The cover of a small camera quadcopter protects its electronics when it lands upside down (75 g, from 1 m). Datum: centre of the deck's top face, nose toward -x.

- Screws, 1.7 mm, rise through the deck to z = 5.6 at (-28.7, ±7) and (24.5, 0). The front pair passes a 1.2 mm floor with 3.7 mm sockets above it.
- Lens: 9.6 mm in diameter, axis at z = 8.3, front at x = -32.9. A chin piece 12.2 mm wide at its top fills the space below it.
- Two camera boards end at z = 17.75, at x = -23.3 and -18.2. A 7 x 8 x 2 mm foam pad on them must be squeezed to about 1.3 mm.
- Soft antenna, 4.4 mm in diameter, through (-4.2, 0, 26.4), leaning back 44 degrees.
- The receiver reaches z = 13.2. Plugs and lead loops stick out sideways to y = ±18 below z = 9, and must stay within reach.
- Propellers, 65 mm, turn at (±40.5, ±45).
- Dry use; 20,000 a year.

Lead loops and reachable plugs rule out closed sides. The cover is therefore a roof whose lower edge runs about 15 mm above the deck for most of its length, carried by three posts and the nose. It is a moulded ABS shell 1.2 mm thick, stiffened by a raised spine and beaded edges; the upside-down fall is to be tested.

It is 30 mm wide at the shoulders and narrows to the nose, which keeps it about 4 mm inside the blade tips in plan. The posts are 3.5 mm thick, with 1.35 mm pilot holes up to z = 6.4, so the screws do not bottom. A fin steadies the tail on its post.

Two ribs under the roof end at z = 19.05, which squeezes the pad to 1.3 mm. The lens has a 10 mm hole, 0.2 mm clear all round. A boss holds the antenna in a 4.2 mm hole. Its front leans with the antenna, but its back is upright, so that it leaves the mould without a slide. The edges of the nose opening lean 3 degrees for the steel to shut on.

CAD program (build123d, mm):

```python
"""Canopy."""

import functools
import math
from build123d import *

DRAFT = 1
LEAN = math.tan(math.radians(DRAFT))
SHUT_OFF = 3  # lean of the edges along which the halves of a mould shut on each other
SHUT_LEAN = math.tan(math.radians(SHUT_OFF))
PILOT_D = 1.35
PILOT_LEAD = 0.3
FRONT_POSTS = [(-28.7, -7), (-28.7, 7)]
REAR_POST = (24.5, 0)
NOSE_X = -33
CANOPY_WALL, ROOF_FULLNESS = 1.2, 0.9
ROOF = [  # x, half width, height at which the arch springs, crown
    (NOSE_X, 7.8, 11.8, 15.3), (-32.4, 8.5, 11.9, 16.5), (-30, 9.7, 12.4, 18.3), (-26, 11.7, 13, 20.1), (-21, 13.6, 13.2, 21.2),
    (-13, 15, 13.4, 21.8), (-5, 14.6, 13.8, 21.3), (3, 12.9, 14, 20), (11, 10.5, 13, 17.9), (19, 8, 11, 15.3),
    (25, 6.6, 8.6, 13.1), (28.5, 5.5, 7.4, 11.6), (30.7, 3.5, 6.8, 10.3), (31.6, 1.2, 6.6, 9.3)]
EAVES = [(-29.5, 14.9), (-24, 15.3), (-18, 14.7), (-11, 14.8), (-4, 15.4), (4, 15.7), (11, 14.8), (18, 12.8), (25, 10), (33, 7.7)]  # the lower edge, seen from the side
PILLAR_X, PILLAR_TOP = -31.7, 13.1
SPINE = [(-31, 17.3), (-27, 20.3), (-20, 22.2), (-12, 22.7), (-2, 21.9), (10, 19.2), (19, 15.9), (25, 12.7)]
SPINE_W, SPINE_FLANK, SPINE_DEPTH = 3, 35, 2.5  # its flat top, and its flanks' angle from upright
EAVES_BEAD_R, EAVES_BEAD_SUNK = 1.2, 1
ANTENNA_AT, ANTENNA_LEAN = (-4.2, 0, 26.4), 44  # middle of the boss's mouth; from upright
BOSS_D, BOSS_FOOT_Z, BOSS_SHOULDER, ANTENNA_GRIP = 7.2, 18.5, 1.2, 0.2
POST_D, PILOT_TOP = 3.5, 6.4
FIN_T, FIN_L, FIN_FOOT = 1.1, 3.4, 5.5  # steadies the tail on its post
LENS_Z = 8.3
LENS_HOLE = 10
CHIN_W = 12.5
TRAY_WALL = 1.2
CAMERA_H = 16.55
CAMERA_X = -32.9
CAMERA_BOARDS, CAMERA_BOARD_T = (9.2, 14.3), 0.8
SLEEVE_D = 4.4
CAMERA_PAD, CAMERA_PAD_FITTED, ROOF_RIB_T = (7, 8, 2), 1.3, 1.1  # two ribs in the roof squeeze a foam pad onto the camera's boards
CAMERA_TOP = TRAY_WALL + CAMERA_H
BOARD_MIDDLES = [CAMERA_X + x + CAMERA_BOARD_T / 2 for x in CAMERA_BOARDS]
UP = (Align.CENTER, Align.CENTER, Align.MIN)


def even(rows, count=28):
    """Rows at even steps, on curves that pass through the given ones and never overshoot them."""
    steps = [math.hypot(b[0] - a[0], 3 * (b[1] - a[1])) for a, b in zip(rows, rows[1:])]
    rates = [[(v - u) / h for u, v in zip(a, b)] for a, b, h in zip(rows, rows[1:], steps)]
    slopes = [rates[0], *([2 * p * q / (p + q) if p * q > 0 else 0 for p, q in zip(a, b)] for a, b in zip(rates, rates[1:])), rates[-1]]
    out = []
    for i in range(count):
        s, k = i * sum(steps) / (count - 1), 0
        while k < len(steps) - 1 and s > steps[k]:
            s, k = s - steps[k], k + 1
        t, h = s / steps[k], steps[k]
        out.append([(1 + 2 * t) * (1 - t) ** 2 * a + t * (1 - t) ** 2 * h * p + t * t * (3 - 2 * t) * b + t * t * (t - 1) * h * q
                    for a, b, p, q in zip(rows[k], rows[k + 1], slopes[k], slopes[k + 1])])
    return out


def leaning(x):
    """A plane across the aircraft that leans back by the draft."""
    return Plane(origin=(x, 0, 0), x_dir=(0, 1, 0), z_dir=(1, 0, -LEAN))


@functools.cache
def hood(wall=0.0):
    """The canopy as a solid that reaches down past the deck; with a wall, the room inside it."""
    rows = ROOF
    if wall:
        rows = []
        for a, b, c in zip(ROOF[1:-2], ROOF[2:-1], ROOF[3:]):
            run = c[0] - a[0]
            rows.append((b[0], b[1] - wall * math.hypot(1, (c[1] - a[1]) / run), b[2] - wall / 4, b[3] - wall * math.hypot(1, (c[3] - a[3]) / run)))
        _, half, spring, crown = ROOF[1]
        rows[0:0] = [(NOSE_X + wall, half - wall, spring - wall / 4, crown - wall)]
        rows[-1] = (ROOF[-1][0] - 1.2 * wall, 1.2, rows[-1][2], ROOF[-1][3] - 0.4 * wall)
    with BuildPart() as body:
        for x, half, spring, crown in even(rows):
            foot, high = -1 - wall, spring + (crown - spring) * 4 / 3
            wide = half + LEAN * (spring - foot)
            with BuildSketch(leaning(x)):
                with BuildLine():
                    Bezier((half, spring), (half * ROOF_FULLNESS, high), (-half * ROOF_FULLNESS, high), (-half, spring))
                    Polyline((-half, spring), (-wide, foot), (wide, foot), (half, spring))
                make_face()
        loft()
    return body.part


def antenna_plane(along=0.0):
    return Plane(origin=ANTENNA_AT, x_dir=(0, 1, 0), z_dir=(math.sin(math.radians(ANTENNA_LEAN)), 0, math.cos(math.radians(ANTENNA_LEAN)))).offset(along)


def antenna_boss(wall=0.0):
    """Its front leans with the antenna, and its back stands upright so that it leaves the mould."""
    mouth, r, z = antenna_plane(-wall), BOSS_D / 2 - wall, BOSS_FOOT_Z - wall
    fore, aft = mouth.from_local_coords((0, r)), mouth.from_local_coords((0, -r))
    x0, x, x1 = fore.X - (fore.Z - z) * math.tan(math.radians(ANTENNA_LEAN)), mouth.origin.X, aft.X + 0.3
    rims = []
    for plane, half, front, back in ((mouth, r, r, -r), (Plane(origin=(x, 0, z), x_dir=(0, 1, 0), z_dir=(0, 0, 1)), r + 0.3, x - x0, x - x1)):
        frame = [plane.from_local_coords(p) for p in ((half, 0), (half, front), (0, front), (-half, front), (-half, 0), (-half, back), (0, back), (half, back), (half, 0))]
        rims.append(Wire([Edge.make_bezier(*frame[k:k + 3], weights=[1, BOSS_SHOULDER if k < 4 else math.sqrt(0.5), 1]) for k in (0, 2, 4, 6)]))  # square-shouldered in front, round behind
    return Solid.make_loft(rims, ruled=True)


def antenna_hole():
    """Through the boss's top, with an upright flat at each side, where the mould's halves meet."""
    middle, bore = antenna_plane(-CANOPY_WALL / 2), SLEEVE_D - ANTENNA_GRIP
    with BuildPart() as hole:
        with Locations(middle.origin):
            Box(0.8 * CANOPY_WALL, bore + 0.02, BOSS_D)
        with Locations(middle.location):
            Box(BOSS_D, BOSS_D, CANOPY_WALL, mode=Mode.INTERSECT)
            Cylinder(bore / 2, CANOPY_WALL)
    return hole.part


def canopy_spine():
    with BuildPart() as spine:
        with BuildLine(Plane.XZ) as crest:
            Spline(*SPINE)
        line = crest.line.edge()
        with BuildSketch(Plane(origin=line @ 0, x_dir=(0, 1, 0), z_dir=line % 0)) as section:
            foot = SPINE_W + 2 * SPINE_DEPTH * math.tan(math.radians(SPINE_FLANK))
            Trapezoid(foot, SPINE_DEPTH, 90 - SPINE_FLANK, align=(Align.CENTER, Align.MAX))
            fillet(section.vertices().group_by(Axis.Y)[-1], 0.5)
        sweep(path=line)
    return spine.part


def eaves_beads():
    """A bead along each side of the lower edge; it sinks into the shell at nose and tail."""
    edge = (hood() - under_eaves()).edges().filter_by(lambda e: e.center().Y > 1 and e.length > 40)[0]
    first, *spots, last = sorted((edge @ (k / 20) for k in range(21)), key=lambda p: p.X)[1:-2]
    hidden = Vector(0, 1.6 * EAVES_BEAD_R, 0)
    with BuildPart() as beads:
        with BuildLine() as path:
            Spline(first - hidden, *(p - (0, EAVES_BEAD_SUNK, 0) for p in spots), last - hidden)
        with BuildSketch(Plane(origin=path.line @ 0, x_dir=(path.line % 0).cross(Vector(0, 1, 0)), z_dir=path.line % 0)):
            Circle(EAVES_BEAD_R)
        sweep(path=path.line)
        mirror(about=Plane.XZ)
    return beads.part


@functools.cache
def canopy_skin():
    parts = hood(), canopy_spine(), antenna_boss(), eaves_beads()
    with BuildPart() as skin:
        for part in parts:
            add(part)
    return skin.part


@functools.cache
def canopy_room():
    room, boss = hood(CANOPY_WALL), antenna_boss(CANOPY_WALL)
    with BuildPart() as hollow:
        add(room)
        add(boss)
    return hollow.part


def under_eaves(reach=50):
    """All that lies below the canopy's lower edge: its open sides."""
    with BuildPart() as below:
        with BuildSketch(Plane.XZ):
            with BuildLine():
                pillar = Line((PILLAR_X, 0), (PILLAR_X + SHUT_LEAN * PILLAR_TOP, PILLAR_TOP))
                eaves = Spline(*EAVES)
                TangentArc(eaves @ 0, pillar @ 1, tangent=-(eaves % 0))
                Polyline(EAVES[-1], (reach, EAVES[-1][1]), (reach, -reach), (-reach, -reach), (-reach, 0), (PILLAR_X, 0))
            make_face()
        extrude(amount=reach, both=True)
    return below.part


def nose_opening():
    """The arch over the lens, and the notch that the camera holder's chin fills."""
    with BuildPart() as opening:
        with BuildSketch(leaning(NOSE_X)):
            foot = CHIN_W / 2 + SHUT_LEAN * (LENS_Z + 1)
            Polygon((-foot, -1), (foot, -1), (CHIN_W / 2, LENS_Z), (-CHIN_W / 2, LENS_Z), align=None)
            with Locations((0, LENS_Z)):
                Circle(LENS_HOLE / 2)
        extrude(amount=CANOPY_WALL + 0.5)
    return opening.part


def canopy_posts():
    """The three screw posts, the tail fin and the ribs over the camera, running up into the roof."""
    with BuildPart() as posts:
        with BuildSketch(Plane.XY.offset(FIN_FOOT)):
            with Locations(REAR_POST):
                Rectangle(FIN_L, FIN_T, align=(Align.MIN, Align.CENTER))
        extrude(amount=10, taper=-DRAFT)
        with BuildSketch(Plane.XY.offset(CAMERA_TOP + CAMERA_PAD_FITTED)):
            with Locations(*((x, 0) for x in BOARD_MIDDLES)):
                Rectangle(ROOF_RIB_T, CAMERA_PAD[1] + 1)
        extrude(amount=2, taper=-DRAFT)
        for place, foot in [*((p, TRAY_WALL) for p in FRONT_POSTS), (REAR_POST, 0)]:
            with Locations((*place, foot)):
                Cone(POST_D / 2, POST_D / 2 + 0.6 * LEAN * 20, 20, align=UP)
                Cone(PILOT_D / 2, PILOT_D / 2 - 0.01, PILOT_TOP - foot, align=UP, mode=Mode.SUBTRACT)
                Cone(PILOT_D / 2 + PILOT_LEAD, PILOT_D / 2 - 0.1, PILOT_LEAD + 0.1, align=UP, mode=Mode.SUBTRACT)
    return posts.part


@functools.cache
def make_canopy():
    skin, room, inside, posts = canopy_skin(), canopy_room(), hood(CANOPY_WALL / 2), canopy_posts()
    sides, opening, hole = under_eaves(), nose_opening(), antenna_hole()
    with BuildPart() as trimmed:
        add(posts)
        add(inside, mode=Mode.INTERSECT)
    with BuildPart() as canopy:
        add(skin)
        add(room, mode=Mode.SUBTRACT)
        add(sides, mode=Mode.SUBTRACT)
        add(opening, mode=Mode.SUBTRACT)
        add(trimmed.part)
        add(hole, mode=Mode.SUBTRACT)
    return canopy.part


result = make_canopy()
```
